We need the crosswise member that carries the deck of a small tracked chassis. Two go in each machine, 400 a year.

Measure from the machine's centreline. The member lies on 40 mm wide rails centred at 185 mm each side; on the rear one, further rails sit at 270 mm. At each end a steel foot carries it to a track unit centred at 355 mm. The foot has a tongue 28 mm wide, 13.6 mm thick and 30 mm long that enters the member, and its shoulder stands at 290 mm. The feet close both ends completely by welding.

Worst load: 2.94 kN downward at the middle, held at the two track centres. The deck lies on top and may be up to 50 mm above the rails. It works outdoors, in rain.

The tongue asks for a hollow section with at least 13.6 mm of height inside, so I take 40 × 20 mm S355 tube with a 3 mm wall, laid flat. Its bore is 34 × 14 mm. Sawing to 580 mm puts both ends at the foot shoulders.

The load gives 2.94 kN × 710 mm / 4 = 522 N m. Over a section modulus of 1,778 mm³ that is 293 MPa. A 2 mm wall would reach 379 MPa and yield.

Since the feet seal the ends, welding gas and water need a way out. One 4 mm hole in the lower wall, 62.5 mm from one end, does both. It lies midway between the two rail lines and beyond the tongue, where the bending moment is about a third of that at the middle. The top stays whole for the deck.

The model, in CadQuery:

```python
"""Cross tube along X, lying flat with its top toward +Z; x = 0 is one end, and the machine's centreline is at x = 290."""

import cadquery as cq

VENT_D = 4  # vents and drains a tube that is welded shut
TUBE_W, TUBE_H, TUBE_INNER_R = 40, 20, 1
THICK_WALL = 3
RAIL_Y, SHORT_RAIL_Y = 185, 270
CROSS_HALF = SHORT_RAIL_Y + TUBE_W / 2
CROSS_VENT = CROSS_HALF - (RAIL_Y + SHORT_RAIL_Y) / 2  # from the end of a cross tube, which its feet shut; between the rails, where it bends little
length = 2 * CROSS_HALF
wall = THICK_WALL
vent = CROSS_VENT

bore = (
    cq.Workplane("YZ")
    .rect(TUBE_W - 2 * wall, TUBE_H - 2 * wall)
    .extrude(length)
    .edges("|X")
    .fillet(TUBE_INNER_R)
)
vent_hole = cq.Workplane("XY", origin=(vent, 0, 0)).circle(VENT_D / 2).extrude(-TUBE_H)

result = (
    cq.Workplane("YZ")
    .rect(TUBE_W, TUBE_H)
    .extrude(length)
    .edges("|X")
    .fillet(TUBE_INNER_R + wall)
    .cut(bore)
    .cut(vent_hole)
)
```
